- This part ties the two halves of a ball joint separator together and carries 42 kN in tension. Heights are from the pivot axis.
- Arm: rocks on a cross pin 8.51 mm thick. The post passes up through the arm's window, 20.6 mm long and 13.6 mm wide at its waist, 2.5 mm above the pivot. The window widens 13° a side upward and 4° downward; its centre lies 0.2 mm behind the pivot. The arm's top is at +13 and its underside at −11.3.
- The arm must rock at least 9° closing and 12° opening, and be stopped by 11° and 14°.
- With the arm square, nothing may stand above its top.
- Jaw: 15 mm thick, tapped M14 x 1.5. Its underside is at −59.8 at the widest setting, where the tool must stand flat, and it is spun up to 18 mm nearer. The post must not turn with it.
- Wet, salty workshop use, with oil.
- 20,000 a year.

The weakest place is beside the cross hole, so the head swells to a 19 mm eye at the pivot, with flats 13 mm apart. With an 8.7 mm bore, 113 mm² remains: 42,000 / 113 = 372 MPa. A plain 16 mm head with the same flats would leave only 69 mm², or 609 MPa before any peak at the hole.

The cross pin keeps the post from turning, and the eye's round ends meet the window's ends to limit the rocking. Above the eye the head narrows to 16 mm and ends at +12, below the arm's top.

The thread runs from −59.8 to −16, which covers the whole 18 mm of setting. At the widest setting its end is flush with the jaw.

Cold heading suits this shape: a cone leads from shank to eye, and the flats are trimmed. The thread is rolled, with 2.5 mm left plain below the cone. The post is 42CrMo4, cross drilled, hardened, blackened and oiled. The bore's 0.19 mm of play lets it rock freely on the pin.

CAD program (FreeCAD, mm):

```python
"""Post."""

import FreeCAD as App
import Part
from FreeCAD import Vector

THREAD = 14
BLANK, RUN_OUT = 12.95, 2.5  # the shank before it is rolled, at the pitch diameter of 6g, and what stays plain at a shoulder
HEAD, HEAD_TOP, HEAD_FLAT, HEAD_CHAMFER = 16, 12, 12.5, 2.2
EYE, EYE_FLATS, EYE_TOP, EYE_BOTTOM, NECK_Z = 19, 13, 1, -8, -13.5  # the head swells to an eye with two flats round the pin
POST_END, POST_CHAMFER = -59.8, 1.2  # as it stands, its end is flush with the jaw's sole
POST_BORE = 8.7  # runs free on the pin
CLEAR = 30  # a cut that reaches so far is clear of the piece

# the profile stands on the side of a flat, which takes the seam off the eye
profile = Part.makePolygon([
    Vector(0, y, z) for y, z in [
        (0, POST_END), (THREAD / 2 - POST_CHAMFER, POST_END), (THREAD / 2, POST_END + POST_CHAMFER),
        (THREAD / 2, NECK_Z - RUN_OUT), (BLANK / 2, NECK_Z - RUN_OUT), (BLANK / 2, NECK_Z), (EYE / 2, EYE_BOTTOM),
        (EYE / 2, EYE_TOP), (HEAD / 2, HEAD_TOP - HEAD_CHAMFER), (HEAD_FLAT / 2, HEAD_TOP), (0, HEAD_TOP),
        (0, POST_END),
    ]
])
post = Part.Face(profile).revolve(Vector(0, 0, 0), Vector(0, 0, 1), 360)

flats = [
    Part.makeBox(CLEAR, CLEAR, CLEAR, Vector(-CLEAR / 2, y, NECK_Z))
    for y in (EYE_FLATS / 2, -EYE_FLATS / 2 - CLEAR)
]
bore = Part.makeCylinder(POST_BORE / 2, 2 * CLEAR, Vector(0, -CLEAR, 0), Vector(0, 1, 0))

result = post.cut(flats[0]).cut(flats[1]).cut(bore)
Part.show(result)
```
